Twelve arc magnets, each 26° wide, 4 mm high and 1 mm thick, circle a 14 mm stator in a small outrunner motor, and this rotating part holds them and closes their magnetic circuit. Their outer faces lie at 8.18 mm radius, from 4.2 to 8.2 mm above the motor's mounting face; above them a crown with a 16.46 mm spigot, 1.7 mm long, drives the propeller with 25 mN m, and phase wires pass beneath, below 3 mm. Each 0.11 g magnet pulls outward at up to 57,000 rpm, the rotor is balanced by hand with putty, and the yearly need is 800.

Closing the magnetic circuit calls for steel, and free-cutting 11SMnPb30 turns quickly from tube. The ring is 18 mm outside and 16.4 inside, a wall of 0.8 mm. It lies outside the magnets, so their pull of 0.00011 × 0.0077 × 5,980² = 30 N each presses them into it rather than straining the glue.

Twelve ribs, 0.45 mm wide and 0.3 high, space the magnets with about 0.05 mm on each side. They are what remains when the pockets are broached. They stop at 8 mm height; above that the plain bore, to H7, is the seat for the crown's press fit, and gives the broach a way out.

The ring starts at 3.6 mm. That clears the wires and leaves a 0.6 mm skirt below the magnets for putty. It is blackened against rust.

The part in build123d (millimetres):

```python
"""Flux ring."""

import math
from build123d import *

BELL_D = 18
LEAD_IN = 0.2
STATOR_D = 14
STATOR_H = 4
STATOR_Z = 4.2
MAGNETS, MAGNET_T, MAGNET_H, MAGNET_ARC, AIR_GAP = 12, 1, 4, 26, 0.2
MAGNET_Z = STATOR_Z + (STATOR_H - MAGNET_H) / 2
RING_BORE, RING_Z, RING_TOP = STATOR_D + 2 * (AIR_GAP + MAGNET_T), 3.6, 9.9
SPIGOT_Z = MAGNET_Z + MAGNET_H
RIB_W, RIB_H, RIB_TOP = 0.45, 0.3, SPIGOT_Z - LEAD_IN  # ribs in the ring space the magnets
RIB_TURN = (MAGNET_ARC + 360 / MAGNETS) / 2


def outline(corners):
    """A sketch through corners (x, y, radius), drawn anticlockwise."""
    if sum(a[0] * b[1] - a[1] * b[0] for a, b in zip(corners, corners[1:] + corners[:1])) < 0:
        corners = corners[::-1]
    points, bends = [Vector(x, y) for x, y, _ in corners], []
    for before, point, after, (*_, r) in zip(points[-1:] + points, points, points[1:] + points[:1], corners):
        back, on = (before - point).normalized(), (after - point).normalized()
        reach = r / math.tan(math.radians(back.get_angle(on) / 2))
        bends.append((point + back * reach, point + on * reach, -back, r))
    with BuildSketch() as shape:
        with BuildLine():
            for (start, end, way, r), following in zip(bends, bends[1:] + bends[:1]):
                if r:
                    TangentArc(start, end, tangent=way)
                Line(end, following[0])
        make_face()
    return shape.sketch


def profile(*points):
    """A section in the XZ plane through points (x or radius, z)."""
    return Plane.XZ * outline([(x, z, 0) for x, z in points])


def magnet_pockets():
    """The ring's bore, less the ribs between the magnets."""
    with BuildSketch() as pockets:
        Circle(RING_BORE / 2)
        with PolarLocations(RING_BORE / 2, MAGNETS, RIB_TURN):
            Rectangle(2 * RIB_H, RIB_W, mode=Mode.SUBTRACT)
    return pockets.sketch


inner, outer = RING_BORE / 2, BELL_D / 2
with BuildPart() as ring:
    revolve(profile((inner - RIB_H, RING_Z), (outer - LEAD_IN, RING_Z), (outer, RING_Z + LEAD_IN), (outer, RING_TOP), (inner + LEAD_IN, RING_TOP), (inner, RING_TOP - LEAD_IN),
                    (inner, RIB_TOP), (inner - RIB_H, RIB_TOP)), Axis.Z)
    extrude(Plane.XY.offset(RING_Z) * magnet_pockets(), RIB_TOP - RING_Z, mode=Mode.SUBTRACT)

result = ring.part
```
